Two of these plates, 3,000 a year, connect a wheelchair's welded backrest frame to its 12 mm hinge shaft. With the hinge axis as datum, x forward and z up along the back, two 16 mm cross tubes pass at (-2, 45) and (-2, 100), and the neighbours on the shaft leave 7.5 mm of width. At full recline a fixed 12 mm bar arrives at (-21.7, 10.2), and the plate must stop against it; when upright that bar is at (-22.5, -8.2). Each plate carries 1.7 kN along the back, and one of them must hold a magnet 6 mm across and 6 mm long at (-3, 23) for a position switch.

All features lie in one plane, so a laser-cut plate does the job. I take 6 mm S235: it welds readily to the tubes, fits the 7.5 mm gap and matches the magnet's length.

The front edge runs through the tubes' centres. The tubes therefore lie in half-round saddles, and the plate can be pushed on from behind after the cross tubes are joined. Each saddle gives a long weld.

The narrowest place between hinge and first tube is about 20 mm wide. The load passes 12 mm from its middle, which gives roughly 51 MPa of bending and 14 MPa of tension.

Behind the hinge a straight edge at x -15.7 meets the 12 mm bar at full recline, so the plate is its own stop. The hinge hole is 12.2 mm. Both plates have the magnet's hole, which keeps them one part.

CAD program (FreeCAD, mm):

```python
"""Hinge plate."""

import math
import FreeCAD as App
import Part
from FreeCAD import Vector


def corners(points):
    """For each corner (x, z, radius) of an outline: where its round starts, its middle and its end."""
    ps = [Vector(p[0], 0, p[1]) for p in points]
    rows = []
    for k, p in enumerate(ps):
        u, v = (p - ps[k - 1]).normalize(), (ps[(k + 1) % len(ps)] - p).normalize()
        turn = u.getAngle(v)
        r = points[k][2] if len(points[k]) > 2 else 0
        rows.append((p, u, v, turn, r * math.tan(turn / 2)))
    room = [min(1, ((b[0] - a[0]).Length - 0.2) / max(a[4] + b[4], 1e-9)) for a, b in zip(rows, rows[1:] + rows[:1])]
    out = []
    for k, (p, u, v, turn, cut) in enumerate(rows):
        cut *= min(room[k - 1], room[k])
        out.append((p - u * cut, p + (v - u).normalize() * (cut * math.tan(turn / 4)), p + v * cut) if cut > 1e-6 else (p, None, p))
    return out


def outline(points):
    """A face of straight lines and rounded corners."""
    rounds, edges = corners(points), []
    for (a, middle, b), following in zip(rounds, rounds[1:] + rounds[:1]):
        if middle is not None:
            edges.append(Part.Arc(a, middle, b).toShape())
        edges.append(Part.LineSegment(b, following[0]).toShape())
    return Part.Face(Part.Wire(edges))


def disc(d, centre=(0, 0)):
    """A round cutter through the plate."""
    return Part.makeCylinder(d / 2, 6, Vector(centre[0], 0, centre[1]), Vector(0, -1, 0))


BACK_MAGNET = (-3, 23)
HOOP_X = -2
RUNG_D = 16
LOW_RUNG = 100
YOKE_Z = (45, 160)


def make_hinge_plate():
    plate = outline([(-13, -13, 12), (13, -13, 12), (11, 26, 6), (HOOP_X, 34), (HOOP_X, 113), (-22, 111, 10), (-22, 36, 20), (-15.7, 19, 8), (-15.7, 2, 10)]).extrude(Vector(0, -6, 0))
    return plate.cut([disc(12.2), disc(6.2, BACK_MAGNET), *[disc(RUNG_D + 0.1, (HOOP_X, z)) for z in (YOKE_Z[0], LOW_RUNG)]])


result = make_hinge_plate()
Part.show(result)
```
